Beside a power supply's fan there is a gap through which warm exhaust could be drawn back in, and this piece has to close it. The gap is 3.2 mm wide, between the fan's side and the case's side wall, and 36.3 high from floor to roof; over the lowest 6 mm a steel lip narrows it to 2.2. The fan's side is flush only at its two flanges, 3.5 along the air's path at the intake and 4 at the outlet, and on a strip of the barrel about 11 high; the rest stands back. The side wall is lowered into place last, sliding past the piece, which must already be held by the fan; the air may reach 60 °C, mains parts are near, and 200,000 are needed a year.

A soft strip can fill the full height and still give way at the lip, so this is closed-cell silicone foam with a V-0 flame rating. It is self-adhesive and stuck to the fan, and cut on a steel-rule die, since it is a plain rectangle with 0.5 mm corners.

It is 3 mm thick in a gap of 3.2. The 0.2 mm left open lets the side wall slide down without dragging the pad off, and it leaks only about a sixteenth of the original opening. At the foot the lip squeezes the foam by 0.8. A width of 10 mm along the air's path takes the pad past the intake flange onto the barrel: about 112 mm² sticks to the one and 74 to the other, half of the pad's face and enough for a strip of about a gram at most, and the height is the full 36.3.

The part in OpenSCAD (millimetres):

```openscad
// Fan pad. Stuck on the fan's left side, at its intake flange; the base's lip squeezes its foot.

$fn = 96;

HEIGHT = 38.1;
// base and cover. Their inner bend radii equal the thickness
BASE_T = 1.0;
SHEET = 0.8;
WALL_T = 1.0;
NOSE_Y = -6.8;
ROOF_Z = HEIGHT - SHEET;
FAN = 40;
FAN_DEPTH = 28;
FAN_X = 24;
FAN_Y = NOSE_Y + WALL_T;
FOAM_T = 3;
FAN_PAD_W = 10;
PAD_R = 0.5;

module pad() {
    translate([FAN_X - FAN / 2 - FOAM_T, FAN_Y + FAN_DEPTH - FAN_PAD_W, BASE_T])
        rotate([90, 0, 90])
            linear_extrude(height = FOAM_T)
                offset(r = PAD_R)
                    offset(delta = -PAD_R)
                        square([FAN_PAD_W, ROOF_Z - BASE_T]);
}

pad();
```
